- Datum: the hub's inner face, outward positive, mm.
- The tyre sits on an aluminium hub, 26.5 diameter and 21.5 long, with a groove 0.5 deep from 8 to 11.
- A set screw lies in a radial hole, 3.4 diameter, at 15. Its key must reach it with the tyre in place.
- The axle runs 16 above the track.
- Job: grip a smooth indoor track while driving, braking and cornering. Each tyre carries about 1.3 N and should pass on about 1 N of drive.
- It must not creep sideways off the hub.
- Quantity: 400 a year. A small, simple tool is acceptable.

At 1.3 N of load, 1 N of drive needs a friction of about 0.8, so the tread has to be soft and clean. I choose silicone, moulded straight onto the primed hub. A bought ring, stretched on, would need no mould, but it could creep.

The axle height fixes the outside at 32 mm, which leaves a wall of 2.75 mm. The tread is 20 mm wide, so 0.75 mm of hub stands proud on each side and takes the scrapes. Inside, a rib fills the hub's 3 mm groove and locks the tyre sideways, even if the bond weakens.

A 3.4 mm hole through the tread lines up with the set screw; a pin in the mould forms it. The shoulders are rounded by 0.8 mm. The mould parts at the outer one, which keeps flash off the running surface.

The model, in CadQuery:

```python
"""Tyre."""

import cadquery as cq

HUB_D = 26.5
HUB_L = 21.5
KEY_GROOVE_W, KEY_GROOVE_DEPTH, KEY_GROOVE_Z = 3, 0.5, 8  # the tyre is moulded into it
SET_SCREW_Z = 15
KEY_WAY_D = 3.4
TYRE_D, TYRE_W, TYRE_SHOULDER = 32, 20, 0.8
TYRE_Z = (HUB_L - TYRE_W) / 2

tyre = (
    cq.Workplane("XZ")
    .polyline(
        [
            (HUB_D / 2, TYRE_Z),
            (TYRE_D / 2, TYRE_Z),
            (TYRE_D / 2, TYRE_Z + TYRE_W),
            (HUB_D / 2, TYRE_Z + TYRE_W),
            (HUB_D / 2, KEY_GROOVE_Z + KEY_GROOVE_W),
            (HUB_D / 2 - KEY_GROOVE_DEPTH, KEY_GROOVE_Z + KEY_GROOVE_W),
            (HUB_D / 2 - KEY_GROOVE_DEPTH, KEY_GROOVE_Z),
            (HUB_D / 2, KEY_GROOVE_Z),
        ]
    )
    .close()
    .revolve(360, (0, 0), (0, 1))
    .edges("%CIRCLE")
    .edges(cq.selectors.RadiusNthSelector(-1))
    .fillet(TYRE_SHOULDER)
)

# way for the key
key_way = cq.Workplane("YZ", origin=(0, 0, SET_SCREW_Z)).circle(KEY_WAY_D / 2).extrude(TYRE_D)

result = tyre.cut(key_way)
```
